A row of voltage regulators beside a laptop's processor runs warm. This part leads some of their heat into the processor's cold plate.

Origin: processor's centre; heights from its top face.
- Cold plate: top at 2.0, reaching forward to y = -21 between x = ±10.7, with 1.3 holes at x = -7.5, -0.5 and 5.5 on y = -18.3.
- Regulators: 24 x 4, centred on (-3, -28), tops at 1.2. A soft pad, 1 mm thick when free, fills the gap and pushes up with at most 7 N as it seats.
- A leaf spring lies on the cold plate down to y = -15.5. Its arms, 4.5 wide, run from (±11.5, -13) to screws at (±22.75, -19) with 4 mm heads. Keep clear.
- Laptop shell at 5.4.
- Light; 300,000 a year.

The job is to conduct sideways at little weight, so the part is aluminium 5052, 1.0 thick, blanked, pressed and painted.

Its underside lies on the cold plate at 2.0, which leaves 0.8 over the regulators and squeezes the 1 mm pad by a fifth. Three rivets hold it. The pad's 7 N pushes up 9.7 mm forward of the rivets, where about 22 mm of aluminium is left between the holes: 68 / 3.7 = 18 MPa, so 1.0 is ample.

The outline starts at y = -16, half a millimetre from the spring. On the right it slants beside the spring's arm, about 0.6 clear. On the left it stays forward of y = -24.6, well clear of the screw head. From there it widens to 46 mm, to give off heat on both faces.

Along the front the plate steps down by 0.7 on a 30° slope, which also stiffens that edge.

The part in OpenSCAD (millimetres):

```openscad
// Spreader. Origin: the processor's centre, with z = 0 at the cold plate's top, 2.0 above the processor's top face.

$fn = 96;
eps = 0.01;

RIVET_HOLE = 1.3;
SPREADER_T = 1;
SPREADER_CORNER = 0.35;
SPREADER_RIVETS = [for (x = [-7.5, -0.5, 5.5]) [x, -18.3]];
SPREADER = [[-11, -16], [11, -16], [19, -20.3], [19, -34.5], [12.3, -34.5], [12.3, -39.3],
            [-26.4, -39.3], [-26.4, -34.5], [-27.2, -34.5], [-27.2, -24.6], [-11, -24.6]];
STEP_LINE = [[-35, -36], [11, -36], [12.5, -32], [27, -32]];
STEP_H = 0.7;
STEP_SLOPE = 30;
STEP_CORNER = 2;

// Outline with every corner filleted to r, then moved outwards by d (d needs counter-clockwise points).
function rounded(points, r, d = 0) =
    let (n = len(points))
    [for (i = [0 : n - 1])
        let (
            p = points[i],
            u = p - points[(i + n - 1) % n],
            v = points[(i + 1) % n] - p,
            a = atan2(u.y, u.x),
            turn = atan2(cross(u, v), u * v),
            side = sign(turn),
            centre = p - r * tan(abs(turn) / 2) * u / norm(u) + side * r * [-sin(a), cos(a)],
            steps = ceil(abs(turn) * $fn / 360)
        )
        for (k = [0 : steps])
            let (b = a + turn * k / steps)
            centre + (side * r + d) * [sin(b), -cos(b)]
    ];

// Solid between two outlines with the same number of points, at heights z0 and z1.
module loft(lower, upper, z0, z1) {
    n = len(lower);
    polyhedron(
        points = concat([for (p = lower) [p.x, p.y, z0]], [for (p = upper) [p.x, p.y, z1]]),
        faces = concat(
            [[for (i = [0 : n - 1]) i]],
            [[for (i = [n - 1 : -1 : 0]) n + i]],
            [for (i = [0 : n - 1]) [i, n + i, n + (i + 1) % n]],
            [for (i = [0 : n - 1]) [i, n + (i + 1) % n, (i + 1) % n]]
        )
    );
}

module spreader_blank() {
    translate([0, 0, -2])
        difference() {
            linear_extrude(4)
                polygon(rounded(SPREADER, SPREADER_CORNER));
            for (p = SPREADER_RIVETS)
                translate([p.x, p.y, -eps])
                    cylinder(d = RIVET_HOLE, h = 4 + 2 * eps);
        }
}

// All that lies under the spreader's lower face (lift 0) or its upper face (lift = thickness).
module under_spreader(lift) {
    left = STEP_LINE[0].x;
    right = STEP_LINE[len(STEP_LINE) - 1].x;
    z = lift - STEP_H;
    outline = concat(STEP_LINE, [[right, 0], [left, 0]]);
    grow = lift * tan(STEP_SLOPE / 2);
    run = 1 / tan(STEP_SLOPE);

    // the plateau's slope runs on into the base by eps
    loft(
        rounded(outline, STEP_CORNER, grow + eps * run),
        rounded(outline, STEP_CORNER, grow - STEP_H * run),
        z - eps, lift
    );
    translate([-40, -50, z - (5 + lift)])
        cube([80, 60, 5 + lift]);
}

difference() {
    intersection() {
        spreader_blank();
        under_spreader(SPREADER_T);
    }
    under_spreader(0);
}
```
